Grooved steel rollers carry the table of a small linear slide along a pair of round tracks. Design the track.

- The rollers' pointed-arch grooves are made for an 8 mm diameter and touch 35° above and below its middle, with up to 89 N on one contact.
- It lies in an aluminium rail 310 mm long, whose lips are rolled over it to a 7.96 mm groove. One side stays open to the rollers.
- A housing at each rail end has a socket, 8.2 mm wide and 2.2 mm deep, in line with the track. The track should locate the housing.
- Speed 1 m/s; indoors with some dust, lightly greased, no wipers.
- 6,000 a year.

Steel rollers touching at small points would mark a soft track, so this is hardened, ground and chromed shafting. It is bought as bar at 8 mm h6, and only cutting and chamfering remain.

The length is 314 mm. That lets 2 mm stand out at each end of the 310 mm rail as a pilot for the housing, with 0.2 mm left at the socket's bottom, so the housing seats on the rail's face and not on the shaft. A 0.8 mm chamfer leads each end into its socket and leaves 1.2 mm at full diameter to locate.

The usual ±0.5 mm on such lengths would use up that 0.2 mm, so both need limits: the shaft 314 mm +0/−0.2, the rail 310 mm +0.2/−0. A stop sets one end's 2 mm to ±0.1 while the lips are rolled. Each end then stands out 1.5 to 2.1 mm, which clears the socket's bottom and leaves at least 0.7 mm at full diameter.

There are no threads or cross holes. The rolled lips hold the shaft along the whole rail, and drilling hardened steel would add work for nothing.

The part in build123d (millimetres):

```python
"""Guide shaft."""

from build123d import *

RAIL_L = 310
GUIDE_D = 8
GUIDE_PILOT, GUIDE_CHAMFER = 2, 0.8  # the shaft stands out of the rail at both ends and locates the housings

with BuildPart() as shaft:
    Cylinder(GUIDE_D / 2, RAIL_L + 2 * GUIDE_PILOT)
    chamfer(shaft.edges().filter_by(GeomType.CIRCLE), GUIDE_CHAMFER)

result = shaft.part
```
